Each stator tooth of a 230 V servo motor needs an insulating end piece at both ends, to carry the end turns and, at the rear, the wire terminals. One part should serve both ends: 18 a motor, 360,000 a year.

Datum in mm: end face of the steel stack z=0, motor axis at y=0, tooth along +y. The tooth is 4.2 wide from y=13.1 to 20.2, with a tip 6.4 wide inside that. The stack has a 1.5 hole at y=21.3. The coil is 133 turns of 0.37 wire, building up to 4.5 high near the yoke. Two square pins, 0.8 x 0.8, stand at x=±3, y=21.5 and go 3 deep. A circuit board lies at z=8.5.

Everything must stay between radius 12 and 23.3. It sees winding tension first, then resin and class F heat.

Flame-retardant PBT with 30% glass insulates, stays stiff when hot and moulds cheaply at 360,000 a year. The mould parts on the face that lies on the stack, with 0.5° of draft on the cheeks.

A saddle 2.2 mm high, with 0.6 mm corner radii, lifts the wire over the steel edge. The end turns then reach 6.7 mm, so the outer cheek is 7 mm high. The inner cheek can be lower, at 6.5 mm, because the coil is only 2.0 mm high there and its end turns reach 4.2 mm.

Winding tension tries to turn the piece. A 1.54 mm peg pressed into the 1.5 mm hole holds it at the yoke, and two claws 2 mm long straddle the tip with 0.02 mm play.

Two posts have round 1.0 mm holes. The square pins measure 1.13 mm over their corners, so they bite. A rest between the posts rises to 8.5 mm and carries the board, which leaves 1.5 mm above the posts to wrap the wire.

The part in build123d (millimetres):

```python
"""Tooth insulator."""

from functools import cache
from math import radians, tan
from build123d import *

TOOTH_W, TIP_W, TIP_Y, YOKE_Y = 4.2, 6.4, 13.1, 20.2
PEG_Y, PEG_D, PEG_L, PEG_FIT = 21.3, 1.5, 2, 0.04
CLAW_L, CLAW_PLAY = 2, 0.02  # two claws of each insulator straddle the tooth's tip
SADDLE_H, SADDLE_R, CHEEK_H, CHEEK_W, POST_H, POST_D = 2.2, 0.6, 6.5, (8.4, 13.6), 7, 2.6
REST_H, REST_W = 8.5, 2.4  # the board lies on these rests; the wire is wrapped on the pins between post and board
PIN_X = 3
PIN_Y = 21.5
POST_Y = 21.55
PIN_IN = 3
POST_HOLE = 1
MOULD_DRAFT = 0.5
LOW = (Align.CENTER, Align.CENTER, Align.MIN)
HIGH = (Align.CENTER, Align.CENTER, Align.MAX)


def slope(angle):
    return tan(radians(angle))


def level(z):
    return Plane.XY.offset(z)


def turned(points, blends=(), radius=1):
    """The solid that an outline of (r, z) sweeps about Z; blends: the corners that are rounded."""
    with BuildPart() as part:
        with BuildSketch(Plane.XZ) as outline:
            Polygon(*points, align=None)
            if blends:
                fillet([outline.vertices().sort_by_distance((*points[k], 0))[0] for k in blends], radius)
        revolve(axis=Axis.Z)
    return part.part


@cache
def make_tooth_insulator():
    """A saddle for the end turns between two cheeks, held by a pressed peg and two claws. The outer cheek has two posts for terminal pins and a rest for the board."""
    claw = (CHEEK_W[0] - TIP_W) / 2 - CLAW_PLAY
    with BuildPart() as cap:
        with BuildSketch(Plane.XZ.offset(-TIP_Y + 0.3)) as saddle:
            Rectangle(TOOTH_W, SADDLE_H, align=(Align.CENTER, Align.MIN))
            fillet(saddle.vertices().group_by(Axis.Y)[-1], SADDLE_R)
        extrude(amount=TIP_Y - YOKE_Y - 0.6)
        with BuildSketch():
            with Locations((0, TIP_Y - 0.5)):
                RectangleRounded(CHEEK_W[0], 1, 0.3)
        extrude(amount=CHEEK_H, taper=MOULD_DRAFT)
        with BuildSketch():
            with Locations(*[(side * (CHEEK_W[0] - claw) / 2, TIP_Y - 0.5) for side in (-1, 1)]):
                RectangleRounded(claw, 1, 0.3)
        extrude(amount=-CLAW_L, taper=MOULD_DRAFT)
        with BuildSketch():
            with Locations((0, YOKE_Y + 0.65)):
                RectangleRounded(CHEEK_W[1], 1.3, 0.3)
        extrude(amount=POST_H, taper=MOULD_DRAFT)
        with BuildSketch(level(POST_H)):
            with Locations((0, YOKE_Y + 0.65)):
                RectangleRounded(REST_W, 1.1, 0.3)
        extrude(amount=REST_H - POST_H, taper=MOULD_DRAFT)
        with BuildSketch():
            with Locations((0, POST_Y)):
                RectangleRounded(2 * PIN_X, 1.6, 0.3)
        extrude(amount=1.2)
        with Locations((PIN_X, POST_Y), (-PIN_X, POST_Y)):
            Cone(POST_D / 2, POST_D / 2 - POST_H * slope(MOULD_DRAFT), POST_H, align=LOW)
        with Locations((PIN_X, PIN_Y, POST_H), (-PIN_X, PIN_Y, POST_H)):
            Cylinder(POST_HOLE / 2, PIN_IN, align=HIGH, mode=Mode.SUBTRACT)
        with Locations((0, PEG_Y)):
            peg = (PEG_D + PEG_FIT) / 2
            add(turned([(0, 0), (peg, 0), (peg, 0.3 - PEG_L), (peg - 0.15, -PEG_L), (0, -PEG_L)]))
    return cap.part


result = make_tooth_insulator()
```
